Fixed body of a small twin-cylinder air slide; 3,000 a year. Datum: rear face, centreline, base; x forward, z up.

- Two 16 mm pistons run at y ±13, z 11, and occupy x 12.5 to 30, then 20 mm further forward.
- Head caps reach x 10; rod covers start at x 58. Their 16.9 mm flanges seat at x 5 and x 68.5, under 17 x 1 internal circlips, whose inner faces stand at x 2.8 and 72.7.
- A 29 mm wide rail rests at z 21, on 3 mm dowels at x 33 and 72, with M4 screws from below at x 27, 46 and 66.
- Host: M6 from below or M5 from above at x 18 and 57; 5 mm dowels at y -24; four M5 at the rear, y 0 and -24, z 5.5 and 16.5.
- Both M5 ports on the -y side, with an M5 pair at x 68.5, 11 mm pitch. Two 4 mm round switches on the other.
- The moving parts above pass at z 23.
- With the slide in, its 11 mm end bumper meets the front face at y 0, z 15.5, and a 14 mm collar on each rod reaches x 77. The bumper gives 1.2 mm as it stops 0.11 J at 7 bar, and 2.5 mm at the very most, where the pistons meet the head caps; the collars enter the bore mouths by as much.
- Air at 7 bar, proof 10.5 bar.

The switch slots run the full length, so an extrusion in 6063-T6 provides them, with the rough bores, for the price of a die. Each piece is sawn to 77 mm, milled, honed to 16.04 mm and hard anodised, which brings the bore to size and gives the seals a hard surface. The 5 mm locator holes and the rail's 3 mm dowel holes are cut to finished size, so they must be masked for the anodising: the coat takes 0.025 mm, and would leave the locators at 4.995 mm, too tight for the host's dowels.

Each bore opens into a 17 mm mouth. Its shoulder locates the cap or cover, and a 17.8 mm groove takes the circlip. The ports stand at x 12 and 52, clear of the piston seals' travel. From each, one 2.8 mm drilling crosses the near bore and breaks into the far one, so nothing needs plugging.

The piston seals pass the front drilling at assembly. A V groove with 14 degree flanks, 17.8 mm across, keeps its edges off them. The wall above that groove is 1.1 mm, and at proof pressure it sees 1.05 x 8.9 / 1.1 = 8.5 MPa. A seat 30 mm wide and 1 mm deep takes the rail.

The part in build123d (millimetres):

```python
"""Body."""

import math
from build123d import *

BORE_D, BORE_Y, BORE_Z = 16, 13, 11
PITCH = {2: 0.4, 4: 0.7, 5: 0.8, 6: 1.0}  # ISO metric coarse
RUN_OUT = 1.5  # pitches of plain hole under a blind thread
DRILL_POINT = 140
LEAD_IN = 0.3
RAMP = math.tan(math.radians(30))  # slope of the lead-ins that seals pass
REAM_STOCK, REAM_SHORT = 0.2, 0.5  # a blind reamed hole is drilled so much smaller and deeper
DOWEL_D, DOWEL_L = 3, 8  # ISO 2338
DOWEL_TIGHT = DOWEL_D - 0.02
LOCATOR_D, LOCATOR_SLOT, LOCATOR_DEPTH = 5.02, 6, 4.5  # 5 H9, for the user's ISO 2338 dowels
M4_CLEAR, M4_HEAD_D, M4_HEAD_DEPTH = 4.5, 7.5, 5  # for ISO 4762 M4
BODY_L, BODY_H = 77, 22
PORT_SIDE, SWITCH_SIDE = -29, 28
PORT_BEVEL, SWITCH_BEVEL, FOOT_R = 2, 1.5, 0.5
FLUTE_YS, FLUTE_W, FLUTE_DEPTH = (19, 21, 23), 1.4, 0.7
RELIEF_W, RELIEF_FLOOR, RELIEF_DEPTH = 12, 9, 0.8  # in the base, under each bore
SWITCH_Y, SWITCH_PITCH, SWITCH_D, SWITCH_MOUTH = 25.2, 6, 4.3, 3.4  # slots for 4 mm round switches
SEAT_W, SEAT_Z = 30, 21
MOUTH_D, REAR_MOUTH, REAR_CLIP = 17, 5, 2.8  # depths of the shoulder and of the circlip groove's inner wall
FRONT_MOUTH, FRONT_CLIP = 8.5, 4.3  # the collar stays off this circlip however far the end bumper gives
CLIP_GROOVE_D, CLIP_GROOVE_W = 17.8, 1.1  # groove for DIN 472 17 x 1
PORT_XS = (12, 52)  # M5 x 0.8 air ports: out, in
PORT_DEPTH = 5
PASSAGE_D, PASSAGE_END = 2.8, 6  # from each port across to the far bore
PORT_RELIEF_D, PORT_RELIEF_ANGLE = 17.8, 14  # the piston seals pass the front passage without touching its edges
HONED_D = BORE_D + 0.04  # 16 H9 once the hard coat has taken 0.025
STACK_ZS = (5.5, 16.5)
REAR_YS, REAR_DEPTH = (0, -24), 6
BRACKET_X, BRACKET_W, BRACKET_DEPTH = 68.5, 11, 5  # flat and M5 pair for a stroke adjuster
FLAT_DEPTH = 0.8
MOUNT_XS, MOUNT_DRILL, MOUNT_DEPTH = (18, 57), 5.1, 9  # M6 from below, ending under the air passages, or M5 from above
BASE_LOCATOR_Y = -24
RAIL_SCREW_XS, RAIL_DOWEL_XS = (27, 46, 66), (33, 72)
SIDES = (-1, 1)
DOWN = (180, 0, 0)
LOW = (Align.CENTER, Align.MIN)
BOTTOM = (Align.CENTER, Align.CENTER, Align.MIN)


def turned(outline):
    """The solid that an outline of (diameter, z) corners sweeps about Z."""
    with BuildPart() as solid:
        with BuildSketch(Plane.XZ):
            Polygon(*[(d / 2, z) for d, z in outline], align=None)
        revolve(axis=Axis.Z)
    return solid.part


def point_of(d):
    """Length of a drill's point."""
    return d / 2 / math.tan(math.radians(DRILL_POINT / 2))


def drill_depth(d, depth):
    """Full-diameter depth of the hole for a blind thread."""
    return depth + RUN_OUT * PITCH[d]


def tapped(d, depth, core=None, to=None):
    """A tapped hole down from Z = 0: lead-in, thread, and the tap drill's run-out."""
    core, to, lead = core or d - PITCH[d], to or drill_depth(d, depth), PITCH[d] / 4
    return turned([(0, 0), (d + 2 * lead, 0), (d, -lead), (d, -depth), (core, -depth), (core, -to), (0, -to - point_of(core))])


def plain(d, depth, lead=LEAD_IN):
    """A flat-bottomed hole down from Z = 0, with a lead-in."""
    return turned([(0, 0), (d + 2 * lead, 0), (d, -lead), (d, -depth), (0, -depth)])


def reamed(d, depth):
    """A blind reamed hole down from Z = 0, with the drill's run-out under it."""
    core, to = round(d - REAM_STOCK, 1), depth + REAM_SHORT
    return turned([(0, 0), (d + 2 * LEAD_IN, 0), (d, -LEAD_IN), (d, -depth), (core, -depth), (core, -to), (0, -to - point_of(core))])


def slot(width, length, depth, lead=LEAD_IN, root=0):
    """A slot along X, or a hole if it is no longer than wide, down from Z = 0."""
    with BuildPart() as room:
        for grow, down, taper in [(0, depth, 0)] + [(2 * lead, lead, 45)] * bool(lead):
            with BuildSketch():
                SlotOverall(length + grow, width + grow) if length > width else Circle((width + grow) / 2)
            extrude(amount=-down, taper=taper)
        if root:
            fillet(room.faces().sort_by(Axis.Z)[0].edges(), root)
    return room.part


def sink(cutter, outward, points):
    """Cuts a hole at each point of a face that looks toward outward."""
    with Locations(*[Plane(origin=p, z_dir=outward).location for p in points]):
        add(cutter, mode=Mode.SUBTRACT)


def mirrored(half):
    """An outline from its +Y half."""
    return half + [(-y, z) for y, z in reversed(half)]


def body_outline():
    return [(PORT_SIDE, 0), (SWITCH_SIDE, 0), (SWITCH_SIDE, BODY_H - SWITCH_BEVEL), (SWITCH_SIDE - SWITCH_BEVEL, BODY_H),
            (PORT_SIDE + PORT_BEVEL, BODY_H), (PORT_SIDE, BODY_H - PORT_BEVEL)]


def body_section():
    """The extruded section, without the bores."""
    with BuildSketch() as section:
        Polygon(*body_outline(), align=None)
        fillet(section.vertices().group_by(Axis.Y)[0], FOOT_R)
        with Locations(*[(s * y, BODY_H) for s in SIDES for y in FLUTE_YS]):
            Polygon((-FLUTE_W / 2, 0), (0, -FLUTE_DEPTH), (FLUTE_W / 2, 0), align=None, mode=Mode.SUBTRACT)
        with Locations(*[(s * BORE_Y, 0) for s in SIDES]):
            Polygon(*mirrored([(RELIEF_W / 2, 0), (RELIEF_FLOOR / 2, RELIEF_DEPTH)]), align=None, mode=Mode.SUBTRACT)
        with Locations(*[(SWITCH_Y, BORE_Z + s * SWITCH_PITCH / 2) for s in SIDES]):
            Circle(SWITCH_D / 2, mode=Mode.SUBTRACT)
            Rectangle(SWITCH_SIDE - SWITCH_Y, SWITCH_MOUTH, align=(Align.MIN, Align.CENTER), mode=Mode.SUBTRACT)
    return section.sketch


def bore_mouth(depth, clip):
    """One end of a bore, down from Z = 0: lead-in, circlip groove, shoulder and seal ramp."""
    margin = clip - CLIP_GROOVE_W
    return turned([(0, 0), (MOUTH_D + 2 * LEAD_IN, 0), (MOUTH_D, -LEAD_IN), (MOUTH_D, -margin), (CLIP_GROOVE_D, -margin),
                   (CLIP_GROOVE_D, -clip), (MOUTH_D, -clip), (MOUTH_D, -depth), (BORE_D + 2 * LEAD_IN, -depth),
                   (BORE_D, -depth - LEAD_IN / RAMP), (0, -depth - LEAD_IN / RAMP)])


def port_relief():
    """The room of a shallow V groove round a bore, about Z = 0."""
    half = (PORT_RELIEF_D - BORE_D) / 2 / math.tan(math.radians(PORT_RELIEF_ANGLE))
    return turned([(0, -half), (BORE_D, -half), (PORT_RELIEF_D, 0), (BORE_D, half), (0, half)])


with BuildPart() as body:
    with BuildSketch(Plane.YZ):
        Polygon(*body_outline(), align=None)
    extrude(amount=BODY_L)
    chamfer(body.edges().filter_by(Axis.X, reverse=True), LEAD_IN)
    with BuildSketch(Plane.YZ):
        add(body_section())
        with Locations(*[(s * BORE_Y, BORE_Z) for s in SIDES]):
            Circle(HONED_D / 2, mode=Mode.SUBTRACT)
        with Locations((0, SEAT_Z)):
            Rectangle(SEAT_W, BODY_H - SEAT_Z, align=LOW, mode=Mode.SUBTRACT)
    extrude(amount=BODY_L, mode=Mode.INTERSECT)
    sink(bore_mouth(REAR_MOUTH, REAR_CLIP), (-1, 0, 0), [(0, s * BORE_Y, BORE_Z) for s in SIDES])
    sink(bore_mouth(FRONT_MOUTH, FRONT_CLIP), (1, 0, 0), [(BODY_L, s * BORE_Y, BORE_Z) for s in SIDES])
    sink(tapped(5, REAR_DEPTH), (-1, 0, 0), [(0, y, z) for y in REAR_YS for z in STACK_ZS])
    # Port side
    ports = [(x, PORT_SIDE, BORE_Z) for x in PORT_XS]
    sink(tapped(5, PORT_DEPTH), (0, -1, 0), ports)
    sink(plain(PASSAGE_D, PASSAGE_END - PORT_SIDE), (0, -1, 0), ports)
    sink(port_relief(), (1, 0, 0), [(PORT_XS[1], s * BORE_Y, BORE_Z) for s in SIDES])
    with Locations((BRACKET_X, PORT_SIDE, 0)):
        Box(BRACKET_W, 2 * FLAT_DEPTH, BODY_H, align=BOTTOM, mode=Mode.SUBTRACT)
    sink(tapped(5, BRACKET_DEPTH), (0, -1, 0), [(BRACKET_X, PORT_SIDE + FLAT_DEPTH, z) for z in STACK_ZS])
    # Base and rail seat
    sink(tapped(6, MOUNT_DEPTH, MOUNT_DRILL, BODY_H), (0, 0, -1), [(x, 0, 0) for x in MOUNT_XS])
    sink(plain(M4_HEAD_D, M4_HEAD_DEPTH), (0, 0, -1), [(x, 0, 0) for x in RAIL_SCREW_XS])
    sink(plain(M4_CLEAR, BODY_H), (0, 0, -1), [(x, 0, 0) for x in RAIL_SCREW_XS])
    for x, length in zip(MOUNT_XS, (LOCATOR_SLOT, LOCATOR_D)):
        with Locations(Location((x, BASE_LOCATOR_Y, 0), DOWN)):
            add(slot(LOCATOR_D, length, LOCATOR_DEPTH), mode=Mode.SUBTRACT)
    sink(reamed(DOWEL_TIGHT, DOWEL_L / 2), (0, 0, 1), [(x, 0, SEAT_Z) for x in RAIL_DOWEL_XS])

result = body.part
```
